Inside a prosthetic wrist, the thin steel cup of a strain-wave gear must be centred on a fixed hub, and a 6 mm wire tube must stand on the same axis to keep the harness off a spinning shaft. The hub ends in a flat face with a 12.5 mm bore and six M2.5 threads on a 17 mm circle; an encoder ring 33.6 mm across ends flush with that face. The cup's back, which starts 2 mm ahead of the face, is 2 mm thick out to 23 mm across, with an 11 mm bore and matching holes; from there on it is a flexing diaphragm 0.5 mm thick, flat with the thick part on the hub's side. Up to 6 Nm passes from cup to hub; 100 a year.

The cap is a centring washer with a spigot on each side, turned in 6061 because it sits in compression between two steel parts and only has to be true.

The rear spigot, 12.49 mm, enters the hub. The front one, 10.99 mm, enters the cup. Each has 0.01 mm of play, and the two add up: the cup can sit 0.005 + 0.005 = 0.01 mm off the hub's axis. Spigots of 12.46 and 10.96 mm would go in more easily, but would let it sit 0.02 + 0.02 = 0.04 mm off, about twice what a gear of this size should have.

The flange fills the 2 mm gap. At 32.4 mm across it also overlaps the end of the encoder ring. A flat front face would lie against the cup's diaphragm too, from 23 mm outward, where the thin steel must be free to flex and would rub and crack. So the flange's front face is turned back by 0.5 mm outside 22.8 mm, just within the edge of the cup's thick part; the 1.5 mm left there still covers the ring. Six 2.7 mm holes let the cup's screws pass through into the hub, so one set clamps all three pieces. With 1.5 kN per screw and a friction of 0.15, the faces hold 6 × 1,500 × 0.15 × 8.5 mm = 11.5 Nm, against the 6 Nm asked.

The 6.03 mm bore runs through both spigots. That gives the wire tube a bond 5.7 mm long, where the flange alone would give 2 mm.

The part in build123d (millimetres):

```python
"""Hub cap. z runs forward along the axis, from the hub toward the cup; the hub's face lies at z = 17."""

import math
from build123d import *

Z = Vector(0, 0, 1)
CUT = Mode.SUBTRACT
CLEAR = {2: 2.2, 2.5: 2.7, 3: 3.2}
BOND = 0.015
HUB_END = 17
FLEX_BOLTS_R = 8.5


def polar(r, angle, z=None):
    x, y = r * math.cos(math.radians(angle)), r * math.sin(math.radians(angle))
    return (x, y) if z is None else Vector(x, y, z)


def spokes(count, first=0):
    return [first + 360 * k / count for k in range(count)]


def half_section(profile):
    """The sketch of a turned piece from its corners (r, z)."""
    return Plane.XZ * Face(Wire.make_polygon([(r, z) for r, z in profile]))


def hole(at, way, d, depth):
    add(Solid.make_cylinder(d / 2, depth, Plane(at, z_dir=way)), mode=CUT)


HUB_CAP = [(3 + BOND, 15), (5.945, 15), (6.245, 15.3), (6.245, HUB_END), (16.2, HUB_END), (16.2, 18.5), (11.4, 18.5), (11.4, 19),  # the step clears the cup's diaphragm
           (5.495, 19), (5.495, 20.7), (5.195, 21), (3.3 + BOND, 21), (3 + BOND, 20.7)]

with BuildPart() as part:
    revolve(half_section(HUB_CAP), Axis.Z)
    for angle in spokes(6, 30):
        hole(polar(FLEX_BOLTS_R, angle, HUB_END), Z, CLEAR[2.5], 2)

result = part.part
```
